This plate closes the rear of a robot's hull and carries its water cannon. Datum: the pan axis, x left, y aft, in mm.

- Below: a sealing frame to x = ±320 and y = 660, with M6 threads at x = ±300, y = -180, 20, 220, 430, 640, and x = ±100, y = -180, 640. Another cover ends at y = -196.
- Plinth: 6 mm aluminium walls, 340 × 280 outside, centred, with a pipe inside.
- Masts at (±195, 600): three M6 on a 58 circle, one ahead.
- Radio: M4 at (-260, 462), (-76, 462). Its guard: M6 at x = -255, -177.5, -100, y = 385.
- Cable glands, threads 8 long: M25 at (-28, 200); M16 at (28, 200), (-30, 440), (-30, 490) and under each mast.
- M12 lifting eyes pass at (±296, 325).

The jet pushes with 2.0 kN, 350 above the plate. Wet. 60 yearly.

The jet's moment is 2.0 × 0.35 = 0.70 kNm. Pushed sideways, it loads each row of screws, 600 mm apart, with 1.17 kN. At the plinth's wall that is 1.17 × 130 = 152 Nm over 280 mm of plate. In 8 mm this gives 51 MPa, where 5052 softened by welding still bears about 90.

The same 8 mm takes the full thread of the glands and more than a diameter of the M6 screws, so none of these needs a nut underneath. Aluminium welds to the plinth, and the plate weighs 10 kg, where steel would weigh 30 high up on the robot.

It measures 640 × 854 mm and stops 2 mm short of the front cover. The opening for the pipe is 308 × 248 mm. That leaves a 10 mm lip inside the plinth's walls, so they stand on solid plate while they are welded. Outline and holes are laser-cut, and the threads are tapped in a jig.

CAD program (build123d, mm):

```python
"""Main deck."""

from functools import cache
from math import cos, radians, sin
from build123d import *

def circle_of(diameter, count, start=0):
    """The places of a bolt circle."""
    return [(diameter / 2 * cos(radians(start + 360 * k / count)), diameter / 2 * sin(radians(start + 360 * k / count))) for k in range(count)]


def pair_of(x, y=0):
    return [(-x, y), (x, y)]


CLEAR = {3: 3.4, 4: 4.5, 5: 5.5, 6: 6.6, 8: 9, 10: 11, 12: 13.5, 16: 18}
GLAND_D = 16
LARGE_GLAND_D = 25
HALF = 320
REAR = 660
RIM_W = 40
DECK_T = 8
SPLIT_Y = -195  # seam between the front cover and the main deck
SCREW_X = HALF - RIM_W / 2
DECK_SCREWS = [(x, y) for x in (-SCREW_X, SCREW_X) for y in (SPLIT_Y + 15, 20, 220, 430, REAR - 20)] + pair_of(100, REAR - 20) + pair_of(100, SPLIT_Y + 15)
REAR_EYES = pair_of(SCREW_X - 4, 325)
UNITS = {"Motor driver": (150, 150, 55), "Contactor": (64, 70, 75), "Main fuse": (44, 70, 40), "Converter 24 V": (96, 70, 45), "Converter 12 V": (70, 70, 35),
         "Control converter": (76, 50, 40), "Battery socket": (36, 70, 35), "Inclinometer": (44, 56, 24),
         "Bus bar": (104, 70, 35), "Safety relay": (86, 100, 60), "Network switch": (76, 110, 30), "Control radio": (76, 110, 40), "Video radio": (80, 170, 100)}
FOOT = 7
PLINTH_W = 340
PLINTH_L = 280
TRUNK_GLAND, LOOP_GLAND = pair_of(28, 200)  # on the deck behind the plinth, for the trunk and the video cable
MASTS = pair_of(195, 600)
FOOT_SCREWS = circle_of(58, 3, -90)
GUARD_SCREWS = [(x, 385) for x in (-255, -177.5, -100)]
VIDEO_AT, VIDEO_GLAND, COAX_GLAND = (-168, 462), (-30, 490), (-30, 440)


def block(x0, x1, y0, y1, z0, z1, radius=0, mode=Mode.ADD):
    with BuildSketch(Plane.XY.offset(z0)) as plan:
        with Locations(((x0 + x1) / 2, (y0 + y1) / 2)):
            RectangleRounded(x1 - x0, y1 - y0, radius) if radius else Rectangle(x1 - x0, y1 - y0)
    extrude(plan.sketch, z1 - z0, mode=mode)


def rounds(places, diameter, start, end, plane=Plane.XY, mode=Mode.ADD):
    with BuildSketch(plane.offset(start)) as plan:
        with Locations(*places):
            Circle(diameter / 2)
    extrude(plan.sketch, end - start, mode=mode)


def holes(places, diameter, start, end, plane=Plane.XY):
    rounds(places, diameter, start, end, plane, Mode.SUBTRACT)


def feet_of(name, x=0, y=0):
    reach = UNITS[name][1] / 2 + FOOT
    return [(x, y - reach), (x, y + reach)]


def moved_to(places, x, y):
    return [(x + a, y + b) for a, b in places]


@cache
def make_main_deck():
    with BuildPart() as part:
        block(-HALF, HALF, SPLIT_Y + 1, REAR, 0, DECK_T, 6)
        block(-PLINTH_W / 2 + 16, PLINTH_W / 2 - 16, -PLINTH_L / 2 + 16, PLINTH_L / 2 - 16, 0, DECK_T, 15, Mode.SUBTRACT)
        holes(DECK_SCREWS, CLEAR[6], 0, DECK_T)
        holes(REAR_EYES, CLEAR[12], 0, DECK_T)
        holes([place for x, y in MASTS for place in moved_to(FOOT_SCREWS, x, y)] + GUARD_SCREWS, 6, 0, DECK_T)
        holes([(VIDEO_AT[0] + y, VIDEO_AT[1]) for x, y in feet_of("Video radio")], 4, 0, DECK_T)
        holes([VIDEO_GLAND, COAX_GLAND, *MASTS, LOOP_GLAND], GLAND_D, 0, DECK_T)
        holes([TRUNK_GLAND], LARGE_GLAND_D, 0, DECK_T)
    return part.part


result = make_main_deck()
```
